Between the two decks of a six-legged robot, 56 mm apart, this first link of a left leg swings 50° each way about an upright hip axis and carries two servos. With the hip axis and the lower deck's top face as datum, the hip servo stands shaft up on the axis with its flange's top at 40 mm and its long end toward the body, an M4 bolt below it turns in the lower deck over two 0.8 mm washers, and the lift servo's shaft points toward the head, 55.5 mm outward and 6.3 mm up, its horn face 27 mm ahead of the hip axis. Both servos have a 40.5 x 20 mm case, the shaft 10 mm from one end, a 2.5 mm flange whose top is 16 mm below the horn face, and M3 holes at 48 x 10 mm; the foot pushes up with 14 N, 90 mm from the hip axis, and 150 links are needed a year.

Two servos with crossed shafts are joined by one upright wall, 5 mm thick, on the head side. Its inner face is 11 mm from the hip axis: 1 mm clear of the hip servo and exactly where the lift servo's flange has to bear. The foot's load bends the wall on edge, its stiff way.

At the top a 5 mm frame lies on the hip servo's flange. It is open opposite the wall, so the servo slides in sideways, and two gussets brace it. At the bottom a floor from 1.8 to 8 mm leaves 0.2 mm of play over the washers. A hexagon 2 mm deep holds the M4 bolt's head, which goes in before the servo covers it.

The lift servo lies at a 35° slant in a window with 0.3 mm of play a side and a chamfered mouth.

PLA is printed with the wall on the bed, so the layers run along the leg.

The part in CadQuery (millimetres):

```python
"""Left coxa."""

import cadquery as cq

M3_CLEAR, M4_CLEAR = 3.3, 4.3
M4_TRAP = 7.3
WASHER_T = 0.8
FIT = 0.3  # a side, round a bought part in a printed opening
PIVOT_PLAY, LEAD_IN = 0.2, 0.5
POINT_R = 0.6  # a nozzle prints no sharp point
SERVO_L = 40.5
SERVO_W = 20
SERVO_NOSE = 10
SERVO_MID = SERVO_NOSE - SERVO_L / 2
FLANGE_T = 2.5
FLANGE_Z = 27.5
FLANGE_TOP = FLANGE_Z + FLANGE_T
FLANGE_PITCH = (48, 10)
SERVO_HOLES = [(SERVO_MID + i * FLANGE_PITCH[0] / 2, j * FLANGE_PITCH[1] / 2) for i in (1, -1) for j in (1, -1)]
HORN_TOP = 46
PLATE_GAP = 56
WALL_T, FRAME_T = 5, 5
HIP_SERVO_Z = PLATE_GAP - HORN_TOP
COXA_TOP = HIP_SERVO_Z + FLANGE_TOP + FRAME_T
COXA_FOOT = 2 * WASHER_T + PIVOT_PLAY
WALL_IN = SERVO_W / 2 + 1
WALL_OUT = WALL_IN + WALL_T
FLOOR_HALF, FLOOR_TOP, PIVOT_SEAT = 10.3, 8, 6
FRAME_NOSE, FRAME_HEEL, HEEL_Z = 20, -40.5, 33.5
GUSSET_T, GUSSET_L = 2.5, 13
LIFT_AXIS, LIFT_SLANT = (55.5, 6.3), -35
COXA_HORN, COXA_BEAK, COXA_CHIN, COXA_THROAT = (42.5, 42), (79.5, 6.5), (63.5, -16.5), (32, 5.5)
COXA_BOWS = [(31, 39.7), (69.5, -4), (20, 4.5), (-20, 23)]  # a point on each hollow edge
COXA_WINDOW = [(-21.5, 36.5), (11.7, 36.5), (9.4, 25), (9.5, 13.5), (-2.8, 13.5), (-9.5, 26.5)]


def servo_seat(place, depth):
    """The opening and the bolt holes for a servo, cut to this depth from the workplane place."""
    return (
        place.moveTo(SERVO_MID, 0)
        .rect(SERVO_L + 2 * FIT, SERVO_W + 2 * FIT)
        .pushPoints(SERVO_HOLES)
        .circle(M3_CLEAR / 2)
        .extrude(depth)
    )


def lead_in(place, length, width):
    """The 45 degree mouth of an oblong opening that runs up the z of place."""
    return (
        place.moveTo(SERVO_MID, 0)
        .rect(length + 2 * LEAD_IN, width + 2 * LEAD_IN)
        .extrude(LEAD_IN + 0.1, taper=45)
    )


def hip_cradle(wall):
    """A wall at +y with the frame for an upright servo, and the floor that traps the M4 pivot bolt."""
    frame_plane = cq.Workplane("XY", origin=(0, 0, COXA_TOP - FRAME_T))
    open_side = (
        frame_plane.moveTo(SERVO_MID, -SERVO_W)
        .rect(SERVO_L + 2 * FIT + 2 * LEAD_IN, SERVO_W + 2 * (LEAD_IN - FIT))
        .extrude(FRAME_T)
        .edges("|Z")
        .chamfer(LEAD_IN)
    )
    frame = (
        frame_plane.moveTo(FRAME_HEEL, -WALL_IN)
        .rect(FRAME_NOSE - FRAME_HEEL, WALL_IN + WALL_OUT, centered=False)
        .extrude(FRAME_T)
        .cut(servo_seat(frame_plane, FRAME_T))
        .cut(open_side)
    )
    cradle = wall.union(frame)

    for x in (FRAME_HEEL, FRAME_NOSE - GUSSET_T):
        gusset = (
            cq.Workplane("YZ", origin=(x, 0, 0))
            .polyline([(WALL_IN - GUSSET_L, COXA_TOP - FRAME_T), (WALL_IN, HEEL_Z), (WALL_IN, COXA_TOP - FRAME_T)])
            .close()
            .extrude(GUSSET_T)
        )
        cradle = cradle.union(gusset)

    floor = (
        cq.Workplane("XY", origin=(0, 0, COXA_FOOT))
        .rect(2 * FLOOR_HALF, 2 * WALL_IN)
        .circle(M4_CLEAR / 2)
        .extrude(FLOOR_TOP - COXA_FOOT)
    )
    trap = (
        cq.Workplane("XY", origin=(0, 0, PIVOT_SEAT))
        .polygon(6, M4_TRAP, circumscribed=True)
        .extrude(FLOOR_TOP - PIVOT_SEAT)
    )
    return cradle.union(floor.cut(trap))


def make_right_coxa():
    wall_plane = cq.Workplane("XZ", origin=(0, WALL_OUT, 0))
    wall = (
        wall_plane.moveTo(FRAME_HEEL, HEEL_Z)
        .lineTo(FRAME_HEEL, COXA_TOP)
        .lineTo(FRAME_NOSE, COXA_TOP)
        .threePointArc(COXA_BOWS[0], COXA_HORN)
        .lineTo(*COXA_BEAK)
        .threePointArc(COXA_BOWS[1], COXA_CHIN)
        .lineTo(*COXA_THROAT)
        .threePointArc(COXA_BOWS[2], (FLOOR_HALF, COXA_FOOT))
        .lineTo(-FLOOR_HALF, COXA_FOOT)
        .threePointArc(COXA_BOWS[3], (FRAME_HEEL, HEEL_Z))
        .close()
        .extrude(WALL_T)
    )
    # horn, beak and chin
    wall = wall.edges("|Y").filter(lambda e: e.Center().x > COXA_HORN[0] - 1).fillet(POINT_R)

    window = (
        wall_plane.moveTo(*COXA_WINDOW[0])
        .lineTo(*COXA_WINDOW[1])
        .threePointArc(COXA_WINDOW[2], COXA_WINDOW[3])
        .lineTo(*COXA_WINDOW[4])
        .threePointArc(COXA_WINDOW[5], COXA_WINDOW[0])
        .close()
        .extrude(WALL_T)
    )
    lift_plane = cq.Workplane("XZ", origin=(LIFT_AXIS[0], WALL_OUT, LIFT_AXIS[1])).transformed(rotate=(0, 0, LIFT_SLANT))
    wall = wall.cut(window).cut(servo_seat(lift_plane, WALL_T))

    mouth_plane = cq.Workplane("ZX", origin=(LIFT_AXIS[0], WALL_IN, LIFT_AXIS[1])).transformed(rotate=(0, 0, 90 - LIFT_SLANT))
    return hip_cradle(wall).cut(lead_in(mouth_plane, SERVO_L + 2 * FIT, SERVO_W + 2 * FIT))


result = make_right_coxa().mirror("XZ")
```
